Sacks and boxes in a robot's cargo basket must not bulge out between the side rails and press the thin side panel against a control console that stands 7.5 mm outside it. One upright in front of the console has to stop them. It is welded between two horizontal steel rails, each 20 mm square, with 103 mm clear between them and the panel on their outer faces; it may stand into the cargo space by up to 35 mm beyond the rails. Cargo of 150 kg thrown sideways can hit it with 1,500 N at mid-height. The basket stands in the rain, and 300 robots a year need one each.

The upright has to meet the cargo before the panel does, so its depth across the basket matters more than its strength. I use rectangular S235 tube, 40 x 20 x 1.5 mm, with the 40 mm side across the basket. Flush with the rails outside, it stands 20 mm further in than they do, inside the 35 mm allowed, and holds soft loads 40 mm away from the panel.

The blow bends it by 1,500 x 103 / 4 = 39 N m at most. The section has about 1,700 mm³ that way round, so the stress is 23 MPa.

It is sawn square to 103 mm and needs no holes. Its outer half lies between the rails and is welded to both. It is painted with the basket.

The model, in FreeCAD:

```python
"""Mast post."""

import FreeCAD as App
import Part
from FreeCAD import Vector

LID_Z = 320
TUBE, TUBE_T, TUBE_R = 20, 1.5, 2.5
BASKET_TOP = 467
FOOT_T = 4
BASKET_Z = LID_Z + FOOT_T
POST_L = BASKET_TOP - BASKET_Z - 2 * TUBE
MAST_POST_W = 40


def rounded_bar(length, width, height, radius):
    """Along x about its middle, with its long edges rounded."""
    bar = Part.makeBox(length, width, height, Vector(-length / 2, -width / 2, -height / 2))
    long_edges = [e for e in bar.Edges if e.BoundBox.XLength > length / 2]
    return bar.makeFillet(radius, long_edges)


def square_tube(length, width=TUBE):
    """Along x about its middle, its width along y."""
    outer = rounded_bar(length, width, TUBE, TUBE_R)
    inner = rounded_bar(length, width - 2 * TUBE_T, TUBE - 2 * TUBE_T, TUBE_R - TUBE_T)
    return outer.cut(inner)


def make_mast_post():  # keeps cargo from pressing the panel against the console
    return square_tube(POST_L, width=MAST_POST_W)


result = make_mast_post()
Part.show(result)
```
